A robot's screen head tilts on a metal neck post. Covers in front and behind must hide the post and its cables. Datum: the tilt axis, at the post's middle.

- The post is 56 mm wide. Its web is 8 mm thick, with M3 threads through it 11 mm to each side, 25 mm below the axis.
- The head's side plates swing 34 mm to each side of the middle.
- Axle collars, 20 mm across, leave the post at both sides. So do 4 mm pins, 25 mm below the axis.
- Two cables, 4 and 4.5 mm thick, leave forward on the right, and one of 4 mm backward on the left, 13 mm from the middle and about 29 mm below the axis. They are already laid, with plugs on, when the covers are fitted.
- The body's crown has an opening of 68 x 50 mm. The covers must reach into it, to 86 mm below the axis.
- The head tilts 8 degrees down and 18 up.
- 3,000 covers a year.

Seen from above, the post, its collars and pins and the places where cables leave look the same after half a turn. Two cables leave in front and only one behind, but a slot that takes the two, 8.5 mm together, takes the one as well. One shape therefore serves front and back, and one mould makes all 3,000.

The pair measures 66 x 48 mm, which leaves 1 mm to the side plates and to the crown's opening. The top is a half-round about the tilt axis, so its distance from the head's inside stays the same at every angle.

It is moulded in ABS with 2 mm walls, and its sides lean by 1 degree for release. The cable slot is 13 mm high and open to the split, so the cover slides on over a finished harness. Half-round notches clear the collars and one pin; the other pin passes through the cable slot.

A single M3 screw sits in a deep well that reaches back to the post's web. It pulls the cover against metal, and the head of the screw lies out of sight.

CAD program (CadQuery, mm):

```python
"""Neck cover."""

import math
import cadquery as cq

DRAFT = 1  # degrees, on bosses, wells and walls of mouldings
FAR = 600  # beyond any piece
CLEAR = {2.2: 2.6, 2.9: 3.4, 3: 3.4, 3.5: 4, 4: 4.5, 5: 5.5, 6: 6.6, 8: 9}  # clearance holes by screw
FORE = (0, -1, 0)
NECK = (66, 48)
NECK_R = 10
NECK_WALL = 2
NECK_FOOT = 819
PIVOT_Z = 905
POST_L = 56
POST_WEB = 8
NECK_SCREW, NECK_CABLE = (-11, 880), (13, 876, 13)
COLLAR_D = 20
LIMIT_PIN = (4, 20)
LIMIT_SUNK = 10
LIMIT_R = 25


def slope(degrees):
    return math.tan(math.radians(degrees))


def taper(at, way, d, length, draft=DRAFT):
    """A round boss, well or hole, d across at its start, that widens along its way by the draft."""
    return cq.Workplane(obj=cq.Solid.makeCone(d / 2, d / 2 + length * slope(draft), length, cq.Vector(*at), cq.Vector(*way)))


def neck_body(off):
    """The front half of the neck, about the tilt axis, off inside the skin."""
    half, deep = NECK[0] / 2 - off, NECK[1] / 2 - off
    foot = NECK_FOOT - PIVOT_Z
    plan = (
        cq.Workplane("XY")
        .polyline([(half, 0), (-half, 0), (deep * slope(DRAFT) - half, -deep - 1), (half - deep * slope(DRAFT), -deep - 1)])
        .close()
        .extrude(FAR, both=True)
    )
    return (
        cq.Workplane("YZ")
        .moveTo(deep, 0)
        .threePointArc((0, deep), (-deep, 0))
        .lineTo(-deep, foot - 5)
        .lineTo(deep, foot - 5)
        .close()
        .extrude(half, both=True)
        .intersect(plan)
        .edges()
        .filter(lambda e: abs(e.Center().x) > half - 1 and e.Center().y < -1 and e.Center().z > foot)
        .fillet(NECK_R - off)
        .cut(taper((NECK_SCREW[0], -POST_WEB / 2 - NECK_WALL + off, NECK_SCREW[1] - PIVOT_Z), FORE, 6.5 + 2 * off, deep))
    )


def neck_cable_way():
    """Open to the split, so that a cover goes on over the laid harness."""
    x, z, wide = NECK_CABLE
    long = NECK[0] / 2
    return (
        cq.Workplane("XZ", origin=(x - wide / 2 + long / 2, 0, z - PIVOT_Z))
        .placeSketch(cq.Sketch().rect(long, wide).vertices().fillet(wide / 2 - 1))
        .extrude(NECK[1] / 2 + 1, taper=DRAFT)
    )


def neck_notches(reach):
    """For the axle collars, and for the pin on the side that has no cable way."""
    collars = cq.Workplane("YZ").circle((COLLAR_D + 0.6) / 2).extrude(reach, both=True)
    pin = cq.Workplane("YZ", origin=(-POST_L / 2 + LIMIT_SUNK, 0, -LIMIT_R)).circle((LIMIT_PIN[0] + 1) / 2).extrude(-reach)
    return collars, pin


collars, pin = neck_notches(NECK[0])
front = cq.Workplane("XY", origin=(-FAR, -FAR, NECK_FOOT - PIVOT_Z)).box(
    2 * FAR, FAR - 0.1, FAR - (NECK_FOOT - PIVOT_Z), centered=False
)
screw_hole = cq.Workplane("XZ", origin=(NECK_SCREW[0], 0, NECK_SCREW[1] - PIVOT_Z)).circle(CLEAR[3] / 2).extrude(10)

cover = (
    neck_body(0)
    .cut(neck_body(NECK_WALL))
    .intersect(front)
    .cut(collars)
    .cut(pin)
    .cut(screw_hole)
    .cut(neck_cable_way())
)

result = cover
```
